- Seals the battery opening of a rescue buoy to IP67. Two identical gaskets are stacked: one between hull and battery-box flange, one between that flange and the lid.
- Datum: the opening's centre, on the flat hull seat. The opening is 174 x 128 mm, corners R14.
- Hard stops in the lid leave the two gaskets a height of 3.2 mm together, 1.6 mm each if they share it evenly. The flange between them is flat on both faces and has no stop of its own.
- The lid presses with a rib 2.4 mm wide, whose middle runs 3.5 mm outside the opening's edge.
- Nearest obstacle: a screw column about 12.6 mm across, centred 13 mm outside the middle of the front edge.
- Nine M4 screws share the closing force. The workshop opens the lid often.
- Salt water and sun-heated plastic.
- 2,000 a year.

Few screws and plastic parts call for a soft seal that springs back after many openings: silicone. Two 2 mm sheets in 3.2 mm are squeezed by a fifth on average, but not evenly. The same force bears on 2.4 mm of the upper gasket, under the rib, and on all 6 mm of the lower. So the upper one gives about 0.57 mm (29%) and the lower only 0.23 mm (11%), which leaves little for an uneven hull seat. Before the box is made, its flange needs a rib underneath like the lid's: 2.4 mm wide, on the same line, with the flange cut back 0.5 mm on either side of it. Then each gasket is squeezed by a fifth.

The inner edge stays 0.5 mm outside the opening, so the gasket doesn't creep into it: 175 x 129 mm. A width of 6 mm puts the rib exactly on the gasket's middle, with 1.8 mm of silicone on either side for misplacement. The outer edge, 187 x 141 mm, then passes the front screw column with about 0.2 mm to spare. A wider strip would foul it.

The corners are concentric with the opening's, R14.5 inside and R20.5 outside, which keeps the width constant. The ring is die-cut whole, since a joint would be the first place to leak. It is the same on both faces, and the two places take the same piece.

The part in build123d (millimetres):

```python
"""Hatch gasket. It lies on Z = 0 with its front toward -X; the opening's centre, the datum, is at X = 5."""

from build123d import *

OPENING_AT, OPENING = 5, (174, 128, 14)  # middle; length, width, corner radius
GASKET = 2
GASKET_WIDE = 6


def plan_of(front, rear, left, right, radius=0.0):
    with BuildSketch() as plan:
        with Locations(((front + rear) / 2, (left + right) / 2)):
            Rectangle(rear - front, right - left)
        if radius:
            fillet(plan.vertices(), radius)
    return plan.sketch.face()


def opening_plan(grow):
    long, wide, r = OPENING
    return plan_of(OPENING_AT - long / 2 - grow, OPENING_AT + long / 2 + grow, -wide / 2 - grow, wide / 2 + grow, r + grow)


with BuildPart() as gasket:
    with BuildSketch():
        add(opening_plan(0.5 + GASKET_WIDE))
        add(opening_plan(0.5), mode=Mode.SUBTRACT)  # the coves at the battery box's flange centre it
    extrude(amount=GASKET)

result = gasket.part
```
